This screw raises and lowers the wheelhead of a bench tool grinder by handwheel. The head hangs on it, and it turns in a fixed bronze nut. 500 a year.

Distances run inward from the handwheel's seat:
- Outward of the seat: hub 20 mm long, bore 12 mm with a 4 mm key, then a 2 mm washer and an M10 dome nut
- 0 to 14: dial bush, bore 12 mm
- 15 to 20: locknut M15 x 1; 20 to 21: tab washer with a 4 mm inner tab, 6.1 mm from the axis; 21 to 25: spacer
- 25 to 34 and 43 to 52: thrust bearings, bore 15 mm, with a bushed web between them
- Nut Tr16 x 2, 40 mm long; its near face travels from 58 to 198
- A stop collar, bore 12 mm and 14 mm long, is pinned beyond the nut with a 5 mm pin

Load: 400 N along the axis. The head must stay up when the wheel is released.

Everything follows one axis, so I turn the screw from C45 bar, stepping down from a 24 mm collar. The collar, 6 mm thick, takes the head's weight from the inner thrust bearing. It also stops the nut at the bottom of the travel.

The nut's stretch runs from 58 to 238 mm: 140 of travel plus the 40 mm nut. Its thread starts after a 4 mm relief. Beyond the thread a 12 mm end takes the stop collar and its cross pin. The weakest section under the load is the 13 mm thread relief, at 400/133 = 3 N/mm², so the nut and the neighbours' bores set the sizes. The lead angle is 2.4 degrees against a friction angle of about 6, so the screw holds by itself.

Each thread ends in a relief, which lets the tool run out. Two keyways are milled: one for the handwheel, and one with its floor 6 mm from the axis for the washer's tab. The tab lets a single locknut hold the end play.

The model, in FreeCAD:

```python
"""Lift screw. Origin: at the handwheel's seat, z outward, so distances inward are negative."""

import FreeCAD as App
import Part
from FreeCAD import Vector

FIT = 0.04
LEAD_IN = 0.5
FEED_D = 16
FEED_SEAT_D = 12
FEED_JOURNAL_D = 15
FEED_COLLAR_D = 24
FEED_COLLAR_T = 6
DIAL_BUSH_L = 14
THRUST_T = 9
THRUST_WEB = 9
OUTER_THRUST = 34
INNER_THRUST = OUTER_THRUST + THRUST_WEB
TAB_W = 4
TAB_FLOOR = 6
TAB_KEYWAY_Z = (-22, -12)
FEED_COLLAR = INNER_THRUST + THRUST_T + FEED_COLLAR_T
HANDWHEEL_HUB = 20
FEED_TIP, FEED_KEY_W, FEED_KEY_L, FEED_KEY_DEPTH = HANDWHEEL_HUB + 12, 4, 14, 2.5
STOP_COLLAR_L = 14
STOP_PIN_D = 5
FEED_RELIEFS = ((7.8, HANDWHEEL_HUB - 1.5, 3), (13.4, THRUST_T - OUTER_THRUST - 0.5, 2), (13, -FEED_COLLAR - 4, 4))
LIFT_SEAT_Z = 500
LIFT_RANGE = (-15, 125)
LIFT_NUT_L = 40
LIFT_NUT_TOP = LIFT_SEAT_Z - FEED_COLLAR + LIFT_RANGE[0]
LIFT_SCREW_L = LIFT_SEAT_Z - (LIFT_NUT_TOP - LIFT_NUT_L - LIFT_RANGE[1])


def turned(profile):
    """A profile of (radius, z) points, revolved about the z axis."""
    points = [Vector(r, 0, z) for r, z in profile]
    face = Part.Face(Part.makePolygon(points + points[:1]))
    solid = face.revolve(Vector(0, 0, 0), Vector(0, 0, 1), 360)
    return Part.makeSolid(solid.Shells[0])


def groove(d, zs, outward=10):
    """A turned groove whose floor has the diameter d."""
    base, width = Vector(0, 0, zs[0]), zs[1] - zs[0]
    return Part.makeCylinder(d / 2 + outward, width, base).cut(Part.makeCylinder(d / 2, width, base))


def slot(x, z, length, width, depth):
    """A round-ended slot along z, centred on z, and depth along x from its floor at x."""
    r = width / 2
    low, high = z - length / 2 + r, z + length / 2 - r
    a, b = Vector(x, r, low), Vector(x, r, high)
    c, d = Vector(x, -r, high), Vector(x, -r, low)
    wire = Part.Wire([
        Part.LineSegment(a, b).toShape(),
        Part.Arc(b, Vector(x, 0, high + r), c).toShape(),
        Part.LineSegment(c, d).toShape(),
        Part.Arc(d, Vector(x, 0, low - r), a).toShape(),
    ])
    return Part.Face(wire).extrude(Vector(depth, 0, 0))


def feed_nose():
    """From the tip to the collar: dome nut thread, keyed seat, locknut thread and journal."""
    seat, journal, shoulder = (FEED_SEAT_D - FIT) / 2, (FEED_JOURNAL_D - FIT) / 2, FEED_COLLAR_T - FEED_COLLAR
    step = FEED_RELIEFS[0][1]
    return [(4, FEED_TIP), (5, FEED_TIP - 1), (5, step), (seat - LEAD_IN, step), (seat, step - LEAD_IN), (seat, -DIAL_BUSH_L), (journal - LEAD_IN, -DIAL_BUSH_L),
            (journal, -DIAL_BUSH_L - LEAD_IN), (journal, shoulder), (FEED_COLLAR_D / 2, shoulder), (FEED_COLLAR_D / 2, -FEED_COLLAR)]


def feed_tail(length):
    """From the far end to the collar: the feed thread."""
    return [(FEED_D / 2 - 1.5, -length), (FEED_D / 2, 1.5 - length), (FEED_D / 2, -FEED_COLLAR)]


def feed_end(length):
    """From the far end to the feed thread: the seat of the stop collar."""
    seat, end = (FEED_SEAT_D - FIT) / 2, -length - STOP_COLLAR_L
    return [(seat - LEAD_IN, end), (seat, end + LEAD_IN), (seat, -length)]


def stop_pin_hole(d, z):
    return Part.makeCylinder(STOP_PIN_D / 2, d, Vector(d / 2, 0, z), Vector(-1, 0, 0))


length = LIFT_SCREW_L
tab = True

screw = turned([(0, FEED_TIP), *feed_nose(), *reversed(feed_end(length) + feed_tail(length)), (0, -length - STOP_COLLAR_L)])
for d, z, width in FEED_RELIEFS:
    screw = screw.cut(groove(d, (z, z + width)))
screw = screw.cut(slot(FEED_SEAT_D / 2 - FEED_KEY_DEPTH, HANDWHEEL_HUB / 2 - 1, FEED_KEY_L, FEED_KEY_W, FEED_KEY_W))
if tab:
    screw = screw.cut(slot(TAB_FLOOR, sum(TAB_KEYWAY_Z) / 2, TAB_KEYWAY_Z[1] - TAB_KEYWAY_Z[0] + TAB_W, TAB_W, TAB_W))
screw = screw.cut(stop_pin_hole(FEED_SEAT_D, -length - STOP_COLLAR_L / 2))

result = screw.removeSplitter()
Part.show(result)
```
